- Houses the mains connections on top of a pool pump's motor; 230 V, hosed down (IPX5).
- Datum: centre of the motor's flat pad, 77 (x) by 66 (y); z up, in mm.
- Pad: M4 holes at (±19, 0), earth screw at (0, -6), winding leads at (0, 6). A 50 x 2 O-ring lies in a groove round all of these.
- Beside the pad, the motor's fins reach radius 59 about the shaft, whose axis runs along x, 63 below the pad.
- Contents: run capacitor 35 x 70, with leads at one end; three-pole terminal strip 23 x 17 x 13 with two 2.2 mm screws.
- The cord enters from the rear (+y) through an M16 gland with a 22 mm lock nut inside.
- A lid closes it from above on a foam gasket. The lid is hollow, and its inside reaches z = 30.
- 30,000 a year.

Live parts call for a flame-retardant plastic, so the box is injection moulded in PC-ABS V0, with 2.6 mm walls and a 3 mm floor.

The capacitor sets the height. It lies behind the pad, where the floor drops into a trough 10.5 mm below the pad's top, still clear of the fins. On the normal floor it would stand about 9 mm higher. Two ribs cradle it, and a third stops its end.

The gland sits beside the capacitor's end. The box is 15 mm wider there, so that the lock nut has room; a slide forms its hole and the flat seat round it.

A 27 mm opening in the floor lets the leads and the earth screw through. It and both fixing screws lie inside the O-ring. The four lid screws go into bosses outside the walls, so water along a screw stays out of the box. Two posts lift the terminal strip to 9 mm.

The part in FreeCAD (millimetres):

```python
"""Terminal box."""

from math import radians, sqrt, tan

import FreeCAD as App
import Part
from FreeCAD import Vector

DRAFT = 0.6
SLOPE = tan(radians(DRAFT))
THIN = 3
BOX_H = 18
BOX_WALL = 2.6
BOX_PLAN = [(-43, -34, 4), (43, -34, 4), (43, 45), (58, 45, 4), (58, 82, 4), (-43, 82, 4)]
BOX_BOSSES = [(-48, -29), (48, -29), (-48, 48), (63, 52)]
BOX_SCREWS = [(-19, 0), (19, 0)]
STRIP_AT, STRIP_PITCH, CAPACITOR_AT, CAPACITOR_D, CAPACITOR_L = (12, 25, 9), 8, (-39.3, 61.2, 11.5), 35, 70
TROUGH_Z = -10.5
GLAND_AT = (42.5, 81.15, 5)
GLAND_THREAD = 16


def drafted(corners, z0, z1, inset=0):
    """The plan at z0, narrowing toward z1, up or down.

    The plan runs counterclockwise through square corners, (x, y, radius) for
    outer and (x, y) for inner ones, and is moved in all round by inset.
    """
    draft = abs(z1 - z0) * SLOPE
    levels = Vector(0, 0, z0), Vector(0, 0, z1)
    faces, joints, rims = [], [], ([], [])
    for i, (x, y, *radius) in enumerate(corners):
        corner = Vector(x, y, 0)
        before = (corner - Vector(*corners[i - 1][:2])).normalize()
        after = (Vector(*corners[(i + 1) % len(corners)][:2]) - corner).normalize()
        if radius:
            centre = corner + (after - before) * radius[0]
            radii = radius[0] - inset, radius[0] - inset - draft
        else:
            # The draft rounds an inner corner into a cone with its tip at z0
            centre = corner + (before - after) * inset
            radii = 0, draft
        starts = [centre - after * r + level for r, level in zip(radii, levels)]
        ends = [centre + before * r + level for r, level in zip(radii, levels)]
        joints.append((starts, ends))
        faces.append(Part.makeLine(*starts).revolve(centre, before.cross(after), 90))
        for rim, r, level, start, end in zip(rims, radii, levels, starts, ends):
            if r > 0:
                middle = centre + (before - after) * (r / sqrt(2)) + level
                rim.append(Part.Arc(start, middle, end).toShape())

    for (_, (a0, a1)), ((b0, b1), _) in zip(joints, joints[1:] + joints[:1]):
        faces.append(Part.Face(Part.makePolygon([a0, b0, b1, a1, a0])))
        rims[0].append(Part.makeLine(a0, b0))
        rims[1].append(Part.makeLine(a1, b1))
    for rim in rims:
        faces.append(Part.Face(Part.Wire(Part.sortEdges(rim)[0])))
    return Part.makeSolid(Part.makeShell(faces))


def post(x, y, d, z0, z1):
    """A round boss or cored hole, d across at z0."""
    height = abs(z1 - z0)
    return Part.makeCone(d / 2, d / 2 - height * SLOPE, height, Vector(x, y, z0), Vector(0, 0, z1 - z0))


def rib(x, y0, y1, t, z0, z1):
    """A straight wall along y, t thick at z0."""
    draft = (z1 - z0) * SLOPE
    half = (y1 - y0) / 2
    wedge = Part.makeWedge(
        -t / 2, z0, -half, -half + draft, -t / 2 + draft,
        t / 2, z1, half, half - draft, t / 2 - draft,
    )
    wedge.rotate(Vector(0, 0, 0), Vector(1, 0, 0), 90)
    wedge.translate(Vector(x, (y0 + y1) / 2, 0))
    return wedge


def box_trough(inset):
    plan = [(-42.5, 38, 4), (42.5, 38, 4), (42.5, 45.5), (57.5, 45.5, 4), (57.5, 81.85, 4), (-42.5, 81.85, 4)]
    return drafted(plan, THIN + 1, TROUGH_Z + inset, inset)


STRIP_SCREWS = [(STRIP_AT[0] + side * STRIP_PITCH / 2, STRIP_AT[1]) for side in (-1, 1)]


def cradle(z0, z1):
    # Two ribs that bed the capacitor
    x, y, _ = CAPACITOR_AT
    first, second = [rib(x + dx, y - 12, y + 12, 2, z0, z1) for dx in (12, CAPACITOR_L - 12)]
    capacitor = Part.makeCylinder(CAPACITOR_D / 2, CAPACITOR_L, Vector(*CAPACITOR_AT), Vector(1, 0, 0))
    return [first.cut(capacitor), second.cut(capacitor)]


def gland_hole():
    # With a flat seat for the gland's sealing ring
    at = Vector(*GLAND_AT)
    seat = Part.makeCone(11.3, 11.6, 2, at, Vector(0, 1, 0))
    hole = Part.makeCone(GLAND_THREAD / 2 + 0.15, GLAND_THREAD / 2 + 0.1, THIN, at, Vector(0, -1, 0))
    return seat.fuse(hole)


box = drafted(BOX_PLAN, BOX_H, 0).fuse(box_trough(0))
for x, y in BOX_BOSSES:
    box = box.fuse(post(x, y, 11, BOX_H, 0))
box = box.cut(drafted(BOX_PLAN, BOX_H, THIN, BOX_WALL))
box = box.cut(box_trough(BOX_WALL))
for wall in cradle(TROUGH_Z + 1, -2.5):
    box = box.fuse(wall)
box = box.fuse(
    rib(
        CAPACITOR_AT[0] + CAPACITOR_L + 1.2,
        CAPACITOR_AT[1] - 12,
        CAPACITOR_AT[1] + 6,
        2,
        TROUGH_Z + 1,
        THIN + 2,
    )
)
for x, y in STRIP_SCREWS:
    box = box.fuse(post(x, y, 5.6, THIN, STRIP_AT[2]))
    box = box.cut(Part.makeCylinder(1.7 / 2, STRIP_AT[2] - 1.5, Vector(x, y, 1.5)))
for x, y in BOX_BOSSES:
    box = box.cut(post(x, y, 3, BOX_H, 1.5))
for x, y in BOX_SCREWS:
    box = box.cut(post(x, y, 4.5, THIN, 0))
box = box.cut(post(0, 0, 27, THIN, 0)).cut(gland_hole())

result = box.removeSplitter()
Part.show(result)
```
